Please reinforce the place where a robot's front axle is clamped in its thin side wall. The part goes on the inside of the wall.

With the middle of the axle's travel as datum:
- The wall is 1.9 mm aluminium. It has a horizontal slot of 10 x 3.4 mm with 1 mm corner radii, and M3 clearance holes 8.5 mm above and below.
- The axle's shank is 4 mm in diameter with two flats 3.2 mm apart. It slides 3 mm each way in the slot.
- A 9 mm washer and a nut bear on the part's inner face. The nut is tightened to 1 N m, and only the flats stop the axle turning.
- The floor is 23.5 mm below, and 6 mm of it must stay clear.

The wheel outside loads the joint with 0.92 N m. Two go into each robot, 8,000 a year.

When the nut is tightened, the axle twists until the corners of its flats meet the slot's edges. The two corners that touch then lie 2.1 mm apart along the slot, so 1 N m presses on them with up to 1,000 / 2.1 = 476 N. On the wall alone that falls on 1.9 mm of soft edge.

A second 1.9 mm sheet with the same 10 x 3.4 mm slot doubles the edge that holds the flats. It also doubles the thickness that resists the wheel's tilting load.

The plate is a plain 32 mm disc with two 3.2 mm holes, 17 mm apart, for the wall's screws. Outside each hole 5.9 mm of metal remains, and the rim stays 7.5 mm off the floor. It is symmetrical, so it fits either side of the robot and either way round.

5052-H32 strip, stamped and tumbled, suits a flat part in this number. The slot is punched with the rest, so it stays in line with the screw holes.

CAD program (FreeCAD, mm):

```python
"""Axle plate, drawn lying flat: the origin is the middle of the axle's travel, and y is vertical on the robot."""

import FreeCAD as App
import Part
from FreeCAD import Vector

SHEET = 1.9  # the stock gauge nearest to 2
M3_HOLE = 3.2
CORNER_R = 1
MOTOR_HOLE_PITCH = 17
AXLE_SHANK_D = 4
AXLE_SLOT = 3.4
AXLE_TRAVEL = 6  # along the slot, to set the track's slack: over half a link, so that a worn track can be shortened by one
AXLE_PLATE_D = 32


def axle_slot():
    length = AXLE_TRAVEL + AXLE_SHANK_D
    slot = Part.makeBox(length, AXLE_SLOT, SHEET, Vector(-length / 2, -AXLE_SLOT / 2, 0))
    corners = [e for e in slot.Edges if abs(e.CenterOfMass.z - SHEET / 2) < 1e-6]
    return slot.makeFillet(CORNER_R, corners)


slot = axle_slot()
plate = Part.makeCylinder(AXLE_PLATE_D / 2, SHEET)
plate = plate.cut(slot)
for y in (-MOTOR_HOLE_PITCH / 2, MOTOR_HOLE_PITCH / 2):
    plate = plate.cut(Part.makeCylinder(M3_HOLE / 2, SHEET, Vector(0, y, 0)))

result = plate
Part.show(result)
```
